Job: give a travel motor's bracket a firm, threaded seat on the thin floor of a pallet shuttle.

- The floor is 4 mm steel sheet, with 11 mm holes under the screws.
- Datum: the outer face of the bracket's upright, and the motor's axis seen from above.
- M10 screws at 17 and 65 mm from that face, 29 mm either side of the axis. They reach 12.5 mm below the bracket.
- The upright is 10 mm thick, behind the datum face, and must also be supported. The bracket's foot is 78 long and 84 wide.
- The bracket slides 2.5 mm either way across the axis to tension a chain.
- The frame's end plate is 46 mm from the axis.
- Chain pull: up to 2 kN in either run, across the axis and 20° upward, on a sprocket of 69 mm pitch diameter. Its shaft is 64 mm above the floor.
- It stays in the frame for good; 150 a year.

Threads in the floor itself would be 4 mm deep, under three turns of M10. A 10 mm plate of S235 welded on top gives one full diameter of thread and spreads the chain's pull into the sheet.

The plate is laser-cut, 92 × 84 mm. It starts 14 mm behind the upright's outer face, so the whole 10 mm upright stands on it with 4 to spare, and it ends level with the foot. Half its width is 42 mm, which leaves 4 to the end plate for the weld. The corners are rounded to 4 mm.

The four M10 holes are tapped through once the frame is welded, so heat doesn't pull them out of place. The screws' last 2.5 mm run into the floor's clearance holes. Tipping loads are small. They are greatest when the upper run pulls, along a line 100 mm from the foot's far edge: 2 kN × 100 mm = 200 N m, held by two screws 71 mm from that edge, is about 1.4 kN each.

The model, in build123d:

```python
"""Motor bed.

x is measured from the shuttle's middle: the upright's outer face, where the foot begins, is at x = 195.
y = 0 is the motor's axis, and z = 0 the top of the floor.
"""

from build123d import *

WALL_T = 10
FOOT_W = 84
FOOT_END = 273
BED_START = 181
FOOT_SCREWS = [(x, y) for x in (212, 260) for y in (-29, 29)]


def outline(corners):
    """A face through corners (x, y) or (x, y, radius)."""
    if sum(a[0] * b[1] - a[1] * b[0] for a, b in zip(corners, [*corners[1:], corners[0]])) < 0:
        corners = corners[::-1]
    with BuildSketch(mode=Mode.PRIVATE) as face:
        Polygon(*[c[:2] for c in corners], align=None)
        for x, y, *radius in corners:
            if radius and radius[0]:
                fillet(face.vertices().sort_by_distance((x, y, 0))[0], radius[0])
    return face.sketch


with BuildPart() as bed:
    extrude(outline([(BED_START, -FOOT_W / 2, 4), (FOOT_END, -FOOT_W / 2, 4), (FOOT_END, FOOT_W / 2, 4), (BED_START, FOOT_W / 2, 4)]), amount=WALL_T)
    with Locations(FOOT_SCREWS):
        Hole(5)  # M10

result = bed.part
```
